The neck is the turning joint between a sun tracker's fixed spindle and its head. Heights are from the mast plate, on the turning axis.

- Two 6004 bearings (42 outside, 12 wide) have their lower faces at 22.25 and 36.
- A 42 × 52 × 4 lip seal runs on the spindle's Ø42 flange, which ends at 19. The base's top is at 11.
- The housing's underside is at 31, its floor 6 thick, with a Ø60 hole and M4 threads at (±15, ±36).
- An inner deck with a Ø45.03 hole rests at 43. Its M3 screws stand on radius 26.5 at 35°, 145°, 215° and 325°.
- A drive screw's Ø7.6 head must pass upward at (−12.5, −44.5).
- A Ø5 stop pin stands on the base at radius 36, its top at 22. The neck carries the other pin.
- Loads: 18 N·m of tilt, 15 N·m on the stop.
- Outdoors, hosed. 200 a year.

Nearly every interface is round and on one axis, so I turn the neck from 6061 bar, mill the flange, drill the holes and powder coat it outside the seats.

The tilt puts 18/0.01375, about 1,300 N, on each bearing. Round the 42 mm bore, the wall is 11 mm thick at the Ø64 body, 9 mm at the spigot and 1.5 mm at the deck's pilot. The bore is 0.02 mm under size for a press fit, and a circlip groove between the bearings locates both outer rings.

The lower mouth takes the lip seal. Above the flange, a Ø59.9 spigot centres the housing and carries an O-ring groove at 33.5 to 35.5, inside the floor's thickness. The four M4 screws pass through the floor outside this ring, so they go in with sealant. A Ø45 pilot centres the deck.

The flange is 5.5 mm thick. Left round at Ø88, it would reach y = 42.2 beside the drive screw, whose head comes in to 40.7. Flats 80.5 mm apart let it pass.

The stop pin is pressed 6.5 mm into the side at height 21, where it overlaps the base's pin by 3.5 mm. A stall loads it with 15/0.036 = 417 N.

The part in FreeCAD (millimetres):

```python
"""Neck. The solid's z = 0 is its lower face, 12.5 above the mast plate; the heights in the constants are from the plate."""

import math
import FreeCAD as App
import Part
from FreeCAD import Vector

PITCH = {3: 0.5, 4: 0.7, 5: 0.8, 6: 1, 8: 1.25}  # ISO coarse threads
CLEAR = {3: 3.4, 4: 4.5, 5: 5.5, 6: 6.6, 8: 9}  # ISO 273 medium
LEAD_IN = 0.5
EDGE = 0.3
CORD_GROOVE = (2, 1.15)  # wide, deep
B_AZIMUTH = (20, 42, 12, 27)  # 6004: bore, outside, width, inner ring
STOP_PIN = 5  # hardened, ISO 8734; a stall bends the neck's pin to 136 MPa and the base's to 340
PRESS = 0.02  # the stop pin's hole and the bearings' bore are so much under size
SPINDLE_FLANGE = 42
SPINDLE_FLANGE_TOP = 19
STOP_Z = 21
STOP_DEEP = 6.5
NECK_D, NECK_Z = 64, 12.5
NECK_FLANGE, NECK_FLANGE_T, NECK_SPIGOT, NECK_PILOT = 88, 5.5, 60, 45
NECK_FLATS = (NECK_D + 1, 80.5)  # of the flange; the azimuth drive's screws pass it
NECK_SCREWS = [(x, y) for x in (-15, 15) for y in (-36, 36)]  # hexagon heads, which a spanner reaches over the base
NECK_SEAL = (SPINDLE_FLANGE, 52, 4)
NECK_RING_Z = 33.5
DECK_Z = 43
DECK_T = 5
DECK_TOP = DECK_Z + DECK_T
DECK_SCREWS = [(26.5 * math.cos(math.radians(a)), 26.5 * math.sin(math.radians(a))) for a in (35, 145, 215, 325)]
CLIP_NECK = (44.5, 1.75, 1.85, 5.9, 4.1)  # DIN 472 42: groove, thick, slot, lug, back
UPPER_BEARING_Z = DECK_TOP - B_AZIMUTH[2]
UNDERSIDE_Z = 31
PORT = Vector(0, 1, 0)


def along(point, z):
    """A place whose z axis points along z."""
    return App.Placement(point, App.Rotation(Vector(0, 0, 1), z))


def corners(points):
    """A line of (diameter, z), with a corner broken where a third number gives the chamfer."""
    line = []
    for k, (d, z, *broken) in enumerate(points):
        for other in (points[k - 1], points[(k + 1) % len(points)]) if broken else ():
            run = math.hypot((other[0] - d) / 2, other[1] - z)
            line.append((d + (other[0] - d) * broken[0] / run, z + (other[1] - z) * broken[0] / run))
        if not broken:
            line.append((d, z))
    return line


def half_section(points):
    line = [Vector(d / 2, 0, z) for d, z in corners(points)]
    return Part.Face(Part.makePolygon(line + line[:1]))


def turned(points):
    """The half section, revolved about the z axis."""
    solid = half_section(points).revolve(Vector(0, 0, 0), Vector(0, 0, 1), 360)
    if solid.Volume < 0:
        solid.reverse()
    return solid


def drill_point(d):
    return d / 2 / math.tan(math.radians(59))


def drilled_hole(d, depth):
    """A blind hole with the drill's point."""
    return turned([(0, 1), (d, 1), (d, -depth), (0, -depth - drill_point(d))])


def tapped_hole(d, depth):
    """A blind thread, drilled two pitches deeper than it is tapped."""
    core, drilled = d - PITCH[d], depth + 2 * PITCH[d]
    return turned([(0, 1), (d, 1), (d, -depth), (core, -depth), (core, -drilled), (0, -drilled - drill_point(core))])


NECK_FIT, NECK_GROOVE_D, NECK_BORE = NECK_SPIGOT - 0.1, NECK_SPIGOT - 2 * CORD_GROOVE[1], B_AZIMUTH[1] - PRESS
NECK_LINE = [(d, z - NECK_Z, *c) for d, z, *c in [
    (NECK_SEAL[1], NECK_Z, LEAD_IN), (NECK_D, NECK_Z, LEAD_IN), (NECK_D, UNDERSIDE_Z - NECK_FLANGE_T), (NECK_FLANGE, UNDERSIDE_Z - NECK_FLANGE_T, EDGE), (NECK_FLANGE, UNDERSIDE_Z, EDGE),
    (NECK_FIT, UNDERSIDE_Z), (NECK_FIT, NECK_RING_Z), (NECK_GROOVE_D, NECK_RING_Z), (NECK_GROOVE_D, NECK_RING_Z + CORD_GROOVE[0]), (NECK_FIT, NECK_RING_Z + CORD_GROOVE[0]),
    (NECK_FIT, DECK_Z, LEAD_IN), (NECK_PILOT, DECK_Z), (NECK_PILOT, DECK_TOP, EDGE), (NECK_BORE, DECK_TOP, LEAD_IN),
    (NECK_BORE, UPPER_BEARING_Z), (CLIP_NECK[0], UPPER_BEARING_Z), (CLIP_NECK[0], UPPER_BEARING_Z - CLIP_NECK[2]), (NECK_BORE, UPPER_BEARING_Z - CLIP_NECK[2]),
    (NECK_BORE, SPINDLE_FLANGE_TOP + 1.5, LEAD_IN), (NECK_PILOT, SPINDLE_FLANGE_TOP + 1.5), (NECK_PILOT, NECK_Z + LEAD_IN + NECK_SEAL[2]), (NECK_SEAL[1], NECK_Z + LEAD_IN + NECK_SEAL[2])]]

neck = turned(NECK_LINE)
wide, long = NECK_FLATS
neck = neck.common(Part.makeBox(wide, long, 2 * NECK_FLANGE, Vector(-wide / 2, -long / 2, -NECK_FLANGE)))

holes = [Part.makeCylinder(CLEAR[4] / 2, 2 * NECK_FLANGE, Vector(x, y, -NECK_FLANGE)) for x, y in NECK_SCREWS]
holes += [tapped_hole(3, 6.5).translated(Vector(x, y, DECK_Z - NECK_Z)) for x, y in DECK_SCREWS]
stop = drilled_hole(STOP_PIN - PRESS, STOP_DEEP + 0.5)
stop.Placement = along(Vector(0, NECK_D / 2, STOP_Z - NECK_Z), PORT)
holes.append(stop)

result = neck.cut(holes)
Part.show(result)
```
